I need the long side wall of a walking robot's body; we use four a year. It stands upright between a belly plate and a deck, 100 mm apart face to face. Datum: mid-length, on the belly plate's top.

Both 3 mm plates have 3.4 mm holes on the wall's centreline at x = ±22, ±125, ±213 and ±280, for M3 × 10 screws. The belly plate also has slots 20.4 × 6.4 mm at x = ±148 to locate the wall. Four cross walls, 6 mm thick, butt against its inner face at x = ±22 and ±280, with M3 threads at heights 18 and 76 mm.

The worst case is 65 N up at mid-length against weight spread along the wall. Keep it light and open for cooling air. Dry indoor use.

Screws enter both long edges, so the thickness follows from an M3 thread: 6 mm leaves 1.5 mm each side and fits the slots. The plate is 6061, laser-cut to 566 × 100 mm, so its ends finish flush with the outer cross walls.

Bending is small: 65 × 566 / 8 = 4,600 N mm. Over rails 90 mm apart that is 51 N, or 2 MPa on the 27 mm² left beside a thread in the 9 mm top rail. Most of the wall can therefore go. Four bays are cut to crosses with 8 mm ribs, which keep the wall from racking, and a plain 30 mm window is left in the middle.

Two tenons, 20 mm long and 2.6 mm deep, drop into the slots and stay below the plate's far face. At x = ±125 and ±213 the threads run through the rails into the windows, so chips fall out. The cross walls get 3.4 mm clearance holes.

The part in FreeCAD (millimetres):

```python
"""Side frame, drawn lying on its inner face: x along the wall from mid-length, y up from the belly plate's top, z outward."""

import math
import FreeCAD as App
import Part
from FreeCAD import Vector

CLEAR_M3 = 3.4
PLATE, FRAME_T = 3, 6
BODY_DEPTH = 106
FRAME_H = BODY_DEPTH - 2 * PLATE
WINDOW_R = 3
CROSS_X = (-280, -22, 22, 280)
SIDE_L = 2 * CROSS_X[-1] + FRAME_T
SIDE_BAYS = ((86, 114), (213, 122))  # middle, length
SIDE_RAILS, SIDE_RIB = (11, 9), 8  # bottom, top
SIDE_MIDDLE_W = 30
RAIL_SCREWS = (*CROSS_X, -213, -125, 125, 213)
TAP_RUNOUT = 2
CROSS_SCREWS = (18, 76)  # heights above the belly plate
TENON_X, TENON_L, TENON_PLAY = 148, 20, 0.4


def window(points):
    """A prism through the frame's thickness, its upright edges rounded."""
    corners = [Vector(x, y, 0) for x, y in points]
    prism = Part.Face(Part.makePolygon(corners + corners[:1])).extrude(Vector(0, 0, FRAME_T))
    return prism.makeFillet(WINDOW_R, [e for e in prism.Edges if e.BoundBox.ZLength > FRAME_T / 2])


def cross_windows(length, height, rib):
    """Four triangles between two crossed ribs."""
    angle = math.atan2(height, length)
    dx = rib / 2 / math.sin(angle)  # half a rib, measured along x and along y
    dy = rib / 2 / math.cos(angle)
    x, y = length / 2, height / 2
    windows = []
    for s in (-1, 1):
        windows.append(window([(s * dx, 0), (s * x, -s * (y - dy)), (s * x, s * (y - dy))]))
        windows.append(window([(0, s * dy), (s * (x - dx), s * y), (-s * (x - dx), s * y)]))
    return windows


def side_frame_blank():
    height = FRAME_H - sum(SIDE_RAILS)
    middle = SIDE_RAILS[0] + height / 2
    blank = Part.makeBox(SIDE_L, FRAME_H, FRAME_T, Vector(-SIDE_L / 2, 0, 0))
    tenon_h = PLATE - TENON_PLAY
    tenons = [Part.makeBox(TENON_L, tenon_h, FRAME_T, Vector(x - TENON_L / 2, -tenon_h, 0)) for x in (-TENON_X, TENON_X)]
    blank = blank.fuse(tenons).removeSplitter()
    windows = []
    for x, length in SIDE_BAYS:
        for w in cross_windows(length, height, SIDE_RIB):
            windows += [w.translated(Vector(-x, middle, 0)), w.translated(Vector(x, middle, 0))]
    w, h = SIDE_MIDDLE_W / 2, height / 2
    windows.append(window([(-w, middle - h), (w, middle - h), (w, middle + h), (-w, middle + h)]))
    return blank.cut(windows)


SIDE_TAPS = [((x, y, FRAME_T / 2), (0, way, 0), 9 if x in CROSS_X else 12) for x in RAIL_SCREWS for y, way in ((0, 1), (FRAME_H, -1))]
SIDE_HOLES = [(x, y) for x in CROSS_X for y in CROSS_SCREWS]

frame = side_frame_blank()
frame = frame.cut([Part.makeCylinder(CLEAR_M3 / 2, FRAME_T + 2, Vector(x, y, -1)) for x, y in SIDE_HOLES])
for mouth, way, depth in SIDE_TAPS:
    frame = frame.cut(Part.makeCylinder(3 / 2, depth, Vector(*mouth), Vector(*way)))
    frame = frame.cut(Part.makeCylinder(2.5 / 2, depth + TAP_RUNOUT, Vector(*mouth), Vector(*way)))

result = frame.removeSplitter()
Part.show(result)
```
